Straps hold a steel ring down on the fixture of a gear cutting machine. One end of each strap presses on the ring, an M24 bolt pulls in its middle, and the other end needs a support of the ring's height. That support is wanted here.

- It stands on a 28 mm T-slot, whose throat is 28 wide and 28 deep.
- The strap's underside lies 130 above the slot's face. The strap is 31.75 thick and has a 16 mm hole over the support, 75 from the bolt.
- The strap must not swing off while its nut is loose, and nothing may stand out above it.
- Load: up to 20 kN downward, if one strap alone holds the whole cutting force and touches the ring at its tip.
- Operators set it by hand, among steel chips and oil.
- Eight per machine, six machines a year.

This is a post that must find its own place at both ends, so I turn it in one piece from C45 bar and blacken it. The coat is about a micrometre thick and doesn't change the fits.

The body is 50 across and 130 long, as high as the ring, so the strap lies level. It has to be clearly wider than the 28 mm throat, because only the parts beside the slot carry. With the rim broken by 0.2 they measure about 620 mm², and 20,000 N / 620 mm² = 32 MPa, which a cast iron slot bears.

Below, a 27.5 spigot, 15 long, drops into the throat and keeps the post on the slot's line, yet lets it slide along. Above, a 15.9 pin enters the strap's 16 mm hole, so the strap can't swing off. The pin is 20 long and ends about 12 below the strap's upper face.

Sharp edges could cut the operator's hand, and a sharp pin, with only 0.1 of play, would catch on the rim of the strap's hole as soon as it stood more than 0.05 off centre. So the free ends of pin and spigot have 1 mm chamfers, with which the pin still finds its hole from 1 mm off, and the body's two rims are broken by 0.2.

CAD program (OpenSCAD, mm):

```openscad
// Clamp heel.

$fn = 96;

T_SLOT = [28, 46, 20, 48];  // T-slot 28, DIN 650: throat, room, its height, floor
WORK = [14, 103, 1431, 1680, 130];  // the ring on the table: module, teeth, bore, outside, width

CHAMFER = 1;  // on the free ends of spigot and pin, to lead them in
RIM = 0.2;  // breaks the body's two rims

// Turned about z from its profile [radius, z]; z = 0 is the slot's face.
module heel() {
    spigot = (T_SLOT[0] - 0.5) / 2;
    body = 50 / 2;
    pin = 15.9 / 2;
    top = WORK[4];
    rotate_extrude()
        polygon([
            [0, -15],
            [spigot - CHAMFER, -15],
            [spigot, CHAMFER - 15],
            [spigot, 0],
            [body - RIM, 0],
            [body, RIM],
            [body, top - RIM],
            [body - RIM, top],
            [pin, top],
            [pin, top + 20 - CHAMFER],
            [pin - CHAMFER, top + 20],
            [0, top + 20]
        ]);
}

heel();
```
